An aircraft's two main wheels hang on a pair of spring plates across the fuselage, but stand 74 mm behind the pair's middle. In a hard landing each wheel's 15.1 kN therefore twists the pair with 1.12 kN m. A bracket on each side must carry that twist into a keel. Positions are x aft from the nose and z up from the ground. The keel is a 4.76 mm aluminium web, free from x 2220 to 2715 and up to z 505. The spring plates fill x 2721 to 2737 and x 2794 to 2810. Each has a slot 6.55 wide from z 534.9 to 615.1, in which the bracket is glued, and the frame ahead of them is open there. A seat screw at x 2470, z 521 must stay reachable from the side. A cable duct, bonded in after the seats, runs 9.2 mm outside the keel's web from z 505 to 543, as far aft as x 2640. The place is damp. We build 120 a year.

All the forces lie in one upright plane beside the keel, so the bracket is a flat plate. It is 6.35 mm thick to suit the slots, and milled from 7075-T6 plate. A laser would leave fine cracks in this alloy's edges, and the tongue's root is pulled hardest at its edge.

Its tongue runs through both spring plates and ends 4 mm behind the second. At its root it is 80 mm high, with a section modulus of 6,770 mm³, so 1.12 kN m gives 165 MPa.

The body reaches far forward along the keel, because length keeps the bolt forces down. Three M8 shear bolts sit at x 2245, 2450 and 2670. The outer two are 425 mm apart and take 2.6 kN each, which is 69 MPa of bearing in the keel's web. Their holes are reamed to 8.1 mm, so that under load the plate shifts by no more than 0.1 mm from its place at each bolt, and by less than 0.2 mm at the tongue's end.

The plate tapers toward the front, where the moment fades, and two 50 mm holes lighten it. A 16 mm hole lets a driver reach the seat's screw until the cable duct covers it. After that the screw can't be reached from the side, so the need is missed, and no hole in the plate can mend that. The duct must be held by screwed clips instead of glue, so that its rear end can be lifted 25 mm, clear of the driver. Until that is changed, the screw takes an angled key from inside, where 93 mm are free between its head and the plate. It is anodised and primed.

CAD program (FreeCAD, mm):

```python
"""Gear knee, lying flat: x runs aft from the nose, y is the height above the ground, and z = 0 is the middle of its thickness."""

import FreeCAD as App
import Part
from FreeCAD import Vector

FLOOR_T = 3.04
FRAME_T = 6.35
BOW_T = 15.88
MAIN_X = 2718
SCREWS = {3: (3.4, 5.5, 2.5, 5.5, 4), 4: (4.5, 7, 3, 7, 5), 5: (5.5, 8.5, 4, 8, 6), 6: (6.6, 10, 5, 10, 7), 8: (8.4, 13, 6, 13, 9.2),
          10: (10.5, 16, 8, 16, 11.4), 12: (12.5, 18, 10, 18, 14.4), 16: (16.5, 24, 14, 24, 19.6)}
FITTED = {d: d + 0.1 for d in SCREWS}  # holes of bolts that work in shear
FLOOR_Z = 505
BOW_GAP = 57.15
BOW_X = [MAIN_X + FRAME_T / 2 + BOW_T / 2 + k * (BOW_T + BOW_GAP) for k in range(2)]
KNEE_TONGUE = (535, 615)
KNEE_BOLTS = [(2245, 487), (2450, 487), (2670, 478)]
SEAT_X = (1560, 2360)
LAP_BELT_X = -90
RAIL = (12.7, 25.4)
SEAT_BOLTS = (-380, LAP_BELT_X, 110)


def holes(d, points, thick):
    return [Part.makeCylinder(d / 2, thick + 2, Vector(a, b, -thick / 2 - 1)) for a, b in points]


def plate(points, thick, radius):
    wire = Part.makePolygon([Vector(a, b, -thick / 2) for a, b in points + points[:1]])
    solid = Part.Face(wire).extrude(Vector(0, 0, thick))
    corners = [e for e in solid.Edges if e.BoundBox.ZLength > thick / 2]
    return solid.makeFillet(radius, corners)


def make_gear_knee():
    (low, high), (x0, z0), (x1, z1), end = KNEE_TONGUE, KNEE_BOLTS[0], KNEE_BOLTS[-1], BOW_X[1] + BOW_T / 2 + 4
    heel = MAIN_X - FRAME_T / 2 - 3
    knee = plate([(x0 - 18, z0 - 18), (heel, z1 - 18), (heel, low), (end, low), (end, high), (x1 + 20, high), (x0 - 18, z0 + 18)], FRAME_T, 3)
    tools = holes(FITTED[8], KNEE_BOLTS, FRAME_T)
    tools += holes(50, [(2545, 522), (2615, 532)], FRAME_T)
    tools += holes(16, [(SEAT_X[1] + SEAT_BOLTS[-1], RAIL_Z)], FRAME_T)  # for the driver of the seat's last screw
    return knee.cut(tools)


RAIL_Z = FLOOR_Z + FLOOR_T + RAIL[1] / 2

result = make_gear_knee()
Part.show(result)
```
